The welded base of a die casting machine is an oil tank at one end and a scrap chute beyond it. We need the wall between the two. Sizes are in mm: y from the base's middle, z from its underside.

- It fits between side webs at y ±514 and stands on sole plates at z 19, which reach in to y ±415. The tank's floor, 9.5 thick, lies on them too and is welded to the wall's face.
- Top flanges lie above it, with their undersides at z 324.6 and inner edges at y ±335. Between them it comes up to z 350, level with their tops, and carries the lid's gasket.
- An M8 lid screw enters its top edge at y 0, 12 deep.
- Six pipes pass through it oil-tight and run on through other plates: 35 thick at (-250, 85), (-180, 85), (-30, 250) and (40, 250); 76 thick at (-90, 85) and (10, 85).
- The oil is 240 deep and reaches 55 °C.
- Quantity: 60 a year.

This wall has to be tight rather than strong. Oil 240 mm deep presses with only 870 kg/m³ x 9.81 x 0.24 m = 2 kPa.

The lid's screw sets the thickness. In 15.9 mm plate, an M8 thread in the edge keeps 3.9 mm of steel on each side; 9.5 mm plate would leave under 1 mm. The hole is 20 mm deep for a screw that reaches 12 mm.

I cut the wall by laser from S235, which welds readily to the base. Its top is stepped: the shoulders end under the flanges at z 324.6, and the middle, 670 mm wide, rises between them to z 350. So the gasket gets a level rim.

The pipe holes are 37 and 78 mm, which is 2 mm over the pipes. Holes only 0.2 mm over would be too tight. Stock pipe may be 1% over size, which is 0.8 mm on the thicker ones. Each pipe also passes other plates, and welding moves them all. Boring tight holes in line afterwards would be no cure, as the laser has already cut them to full size. A fillet weld round each pipe closes the gap of 1 mm. The same pipes are welded into the base's two end plates, so I ask the designer of those for holes 2 mm over the pipes too.

The model, in OpenSCAD:

```openscad
// Tank wall, lying flat: x and y here are the brief's y and z.

$fn = 96;

T16 = 15.88;
T19 = 19.05;
T25 = 25.4;
WELD_GAP = 2;  // on the diameter: pipes come over size, and welding moves the plates
BASE_H = 350;
WEB_Y = 530;
DECK_Y = 335;
WEB_Z = [T19, BASE_H - T25];
INNER_Y = WEB_Y - T16;
EJECTOR_PIPES = [[-30, 250], [40, 250]];
SHOT_PIPES = [[-250, 85], [-180, 85]];
RETURN_PIPES = [[-90, 85], [10, 85]];
PIPE_D = 35;
RETURN_D = 76;
eps = 0.01;

bulkhead_corners = [
    [-INNER_Y, T19], [INNER_Y, T19],
    [INNER_Y, WEB_Z[1]], [DECK_Y, WEB_Z[1]],
    [DECK_Y, BASE_H], [-DECK_Y, BASE_H],
    [-DECK_Y, WEB_Z[1]], [-INNER_Y, WEB_Z[1]]
];

module holes(d, places) {
    for (place = places)
        translate(place) circle(d = d);
}

// A cut plate on z = 0, with holes for the pipes.
module plain_plate() {
    linear_extrude(T16)
        difference() {
            polygon(bulkhead_corners);
            holes(PIPE_D + WELD_GAP, concat(EJECTOR_PIPES, SHOT_PIPES));
            holes(RETURN_D + WELD_GAP, RETURN_PIPES);
        }
}

module tank_wall() {
    difference() {
        plain_plate();
        // Blind hole in the top edge
        translate([0, BASE_H - 20, T16 / 2])
            rotate([-90, 0, 0])
                cylinder(d = 8, h = 20 + eps);
    }
}

tank_wall();
```
